- Stiffens the plate that carries two milling spindles. One goes on each side edge.
- Datum: the spindles' axis (y 0, backward positive) and the lower face of their bodies when raised (z 0).
- Plate: aluminium, 228 mm wide, 18 thick, y 99 to 117. Each edge has eight M6 threads at y 108, from z 80 to 486 at 58 mm pitch.
- The plate hangs from guides at z 372 and 522. A lowered spindle is held at z 50 and 170, and its cutter takes 240 N, front to back, at z −220.
- The plate's own bending may move the cutter by 0.1 mm at most.
- Spindle carriers pass in front, their backs at y 63. A fixed column begins at y 172. With the head fully back, the saddle under that column reaches forward to y 170.
- A cover leaves 22 mm beside the plate's edge, but only 19 at its brackets, behind y 110, and 16 at the tips of its screws, at y 122. On one edge, lugs leave only z 46 to 512 free.
- 300 a year.

The plate by itself is too soft. Between z 170 and 372 the cut bends it with 118 N m on average. With 228 × 18³ / 12 = 111,000 mm⁴ of aluminium, the cutter would move over 1 mm.

Depth cures that, so the rib stands on edge. It is laser-cut from 12.7 mm S235, three times as stiff as aluminium in the same room. It is 97 mm deep from z 260 to 400, where the bending is greatest. There it stays 5 mm behind the carriers, 7 mm ahead of the column and 5 mm ahead of the saddle.

Over the soft span it counts as at least 80 mm deep. The pair gives 2 × 12.7 × 80³ / 12 = 1.08 million mm⁴ of steel, some thirty times the plate. Over that span the movement drops to about 0.05 mm. The plate also bends where the rib tapers, which adds some 0.03 mm below z 170 and 0.02 mm above z 372. The sum is just within the 0.1 mm, if the screws don't slip.

It tapers to its ends at z 60 and 500, between the lugs. With flat screw heads it takes 16 mm beside the plate, and passes the cover's brackets with 3 mm to spare. The tips of the cover's screws pass its bare face, also 3 mm off.

The part in CadQuery (millimetres):

```python
"""Z rib."""

import cadquery as cq


def row(count, pitch, middle=0):
    return [middle + (k - (count - 1) / 2) * pitch for k in range(count)]


PLATE_13 = 12.7
CLEAR = {3: 3.4, 4: 4.5, 5: 5.5, 6: 6.6, 8: 9, 10: 11, 12: 13.5, 14: 16}  # ISO 273 clearance holes
BLOCK = {25: (36, 5.5, 70, 46, 84, 58, 45, 57, 8, 14), 20: (30, 4.6, 44, 44, 77.5, 50.5, 36, 32, 5, 6)}
BLOCK_25 = BLOCK[25][0]
SPINDLE_D = 96
CARRIER_T = 15
Z_PLATE_T = 18
CARRIER_Y = SPINDLE_D / 2
Z_PLATE_Y = CARRIER_Y + CARRIER_T + BLOCK_25
Z_RIB = [(97, 60), (125, 60), (165, 260), (165, 400), (135, 500), (90, 500), (68, 400), (68, 260), (97, 130)]  # steel, on both edges of the plate; deepest at the plate's lower guides
Z_RIB_HOLES = [(Z_PLATE_Y + Z_PLATE_T / 2, z) for z in row(8, 58, 283)]


def make_z_rib():
    return (
        cq.Workplane("YZ")
        .polyline(Z_RIB)
        .close()
        .pushPoints(Z_RIB_HOLES)
        .circle(CLEAR[6] / 2)
        .extrude(PLATE_13)
    )


result = make_z_rib()
```
